A bundle of wires, up to 6.2 thick, comes up through the middle of a robot joint's round circuit board and bends over to a plug on it. As the joint turns, the bundle twists. It has to be held on the joint's axis just above the board, so that the twist never reaches the plug.

Your part does this. It stands on three M3 spacers, 120° apart on a 108 circle about the axis, 7 above the board. M3 cap screws hold it, set with threadlocker like the arm's other screws. The wires sit in a rubber grommet made for a 10 hole in 2 mm sheet. The board is live at 48 V, and its plugs and leads rise past your part between the spacers, so leave as much open there as you can. Pull on the wires is light. Needed: 900 a year.

Over a live board the holder should insulate and not feed a fire, and its screws' threadlocker mustn't harm it. So it is FR4, the flame-retardant glass-epoxy of circuit boards. The grommet sets the sheet at 2 mm. At 900 a year a flat shape routed from sheet needs no mould. A laser would char the epoxy's edges and give off harmful fumes. The glass wears cutters and its dust is harmful, so the router needs a carbide cutter and an extractor. The cutter's radius may stay in the corners at the arms' ends.

The shape is an eye with three arms, one to each spacer, and everything between them is open for plugs and leads. The eye has a 10 hole and a 3 mm rim, 16 across in all, which the grommet's lips cover only in part. The arms are 4 wide, enough for a light pull shared by three.

Each arm ends in a round pad 8 across with a 3.4 hole, which leaves 2.3 of rim. The screw's 5.5 head bears on the inner 1.05 of it. Flame-retardant polycarbonate would insulate as well, but liquid threadlocker that creeps under the heads would crack it there, and a pad or screw could come loose over the live board. Threadlocker doesn't crack glass-epoxy, so these three screws are locked like the arm's others. The part is flat and the same on both faces, so it can't be fitted wrong side up.

CAD program (FreeCAD, mm):

```python
"""Large wire bridge. Three arms on the board's spacers, and an eye on the joint's axis. z = 0 is its underside, on the spacers, 7 above the board.
Of FR4 sheet: the screws' threadlocker would crack polycarbonate."""

import math
import FreeCAD as App
import Part
from FreeCAD import Vector

sleeve = 114  # outside of the motor housing
stator = 102
post_m = 3  # spacers, brake and board screws
post_pcd = (sleeve + stator) / 2

BRIDGE_T, BRIDGE_W, BRIDGE_EYE = 2, 4, 10  # holds the bus over the wire tube
CLEAR = {2.5: 2.9, 3: 3.4, 4: 4.5, 5: 5.5, 6: 6.6, 8: 9, 10: 11, 12: 13.5, 16: 17}
Z = Vector(0, 0, 1)


def turned(x, y, angle):
    return App.Rotation(Z, angle).multVec(Vector(x, y, 0))


post_r = post_pcd / 2
hub_r = BRIDGE_EYE / 2 + 3
pad_r = post_m + 1
half_w = BRIDGE_W / 2
angles = (30, 150, 270)

# Each arm's sides run from the hub to the round pad at its end
x_hub = math.sqrt(hub_r**2 - half_w**2)
x_pad = post_r - math.sqrt(pad_r**2 - half_w**2)

edges = []
for a in angles:
    p1 = turned(x_hub, -half_w, a)
    p2 = turned(x_pad, -half_w, a)
    p3 = turned(x_pad, half_w, a)
    p4 = turned(x_hub, half_w, a)
    edges += [
        Part.LineSegment(p1, p2).toShape(),
        Part.Arc(p2, turned(post_r + pad_r, 0, a), p3).toShape(),
        Part.LineSegment(p3, p4).toShape(),
        Part.Arc(p4, turned(hub_r, 0, a + 60), turned(x_hub, -half_w, a + 120)).toShape(),
    ]

bridge = Part.Face(Part.Wire(edges)).extrude(Z * BRIDGE_T)

holes = [Part.makeCylinder(BRIDGE_EYE / 2, BRIDGE_T)]
holes += [Part.makeCylinder(CLEAR[post_m] / 2, BRIDGE_T, turned(post_r, 0, a)) for a in angles]
bridge = bridge.cut(holes)

result = bridge
Part.show(result)
```
